A litter boat's collecting arm swings about this upright pin. Two lugs, each 9.5 thick, stand 210 apart. The lower one has a hole of 16.3, and the upper one takes an M8 countersunk screw from above, set with threadlocker. The arm turns on two acetal bushes with a bore of 16.2, each 23 long and starting 0.75 from its lug. A friction clamp near the lower lug holds the arm; when the arm slips against a bank, the lower bush loads the pin with about 1.3 kN. The pin goes in from below and must come out for service. Its lower part is usually in river water. With two arms a boat, 120 are needed a year.

Bright bar in 316 already has the surface and roundness that acetal bushes want, so the pin needs only sawing, one thread and the slot named below. Stock bar of 15.875 mm suits the bushes, and runs with about 0.3 mm of play. The worst bending is beside the lower lug, where 1.3 kN acts about 18 mm from the lug's support: 23 N m over 393 mm³ is 60 MPa, low for 316. I cut the pin to 218 mm. Its top butts against the upper lug, and it reaches 8 mm into the lower one without standing out below, where it would catch string. A blind M8 thread, 20 deep, takes the screw that pulls it up against the lug. One screw thus holds it, and with that screw undone the pin drops out. With a plain foot, though, the screw may not come undone: its threadlocker can drag the round pin along, and a foot 1.5 mm up inside the lower lug offers no grip. I therefore cut a slot right across the foot, 2.5 mm wide and 3 mm deep, so that a screwdriver with a 2 x 12 mm blade can hold the pin from below. Above the slot, 5 mm of full round still bear in the lug.

The model, in CadQuery:

```python
"""Hinge pin."""

import math
import cadquery as cq

PITCH = {3: 0.5, 4: 0.7, 5: 0.8, 6: 1, 8: 1.25, 10: 1.5, 12: 1.75}
POST_LENGTH = 210
PIN_D = 15.875
PIN_LENGTH = POST_LENGTH + 8


def drilled_depth(d, depth):
    """The depth of the tap drill's full diameter under a blind thread."""
    return depth + 3 * PITCH[d]


def tapped_hole(d, depth):
    """A blind thread below z = 0, with its tap drill's point."""
    core, full = round(d - PITCH[d], 1) / 2, drilled_depth(d, depth)
    return (
        cq.Workplane("XZ")
        .polyline([
            (0, -full - core * math.tan(math.radians(31))),
            (core, -full),
            (core, -depth),
            (d / 2, -depth),
            (d / 2, 0),
            (0, 0),
        ])
        .close()
        .revolve(360, (0, 0), (0, 1))
    )


PIN_THREAD = (8, 20)
FOOT_SLOT = (2.5, 3)  # width and depth: a screwdriver holds the pin while its screw is undone

result = (
    cq.Workplane("XY")
    .circle(PIN_D / 2)
    .extrude(PIN_LENGTH)
    .cut(cq.Workplane("XY").box(PIN_D + 2, *FOOT_SLOT, centered=(True, True, False)))
    .cut(tapped_hole(*PIN_THREAD).translate((0, 0, PIN_LENGTH)))
)
```
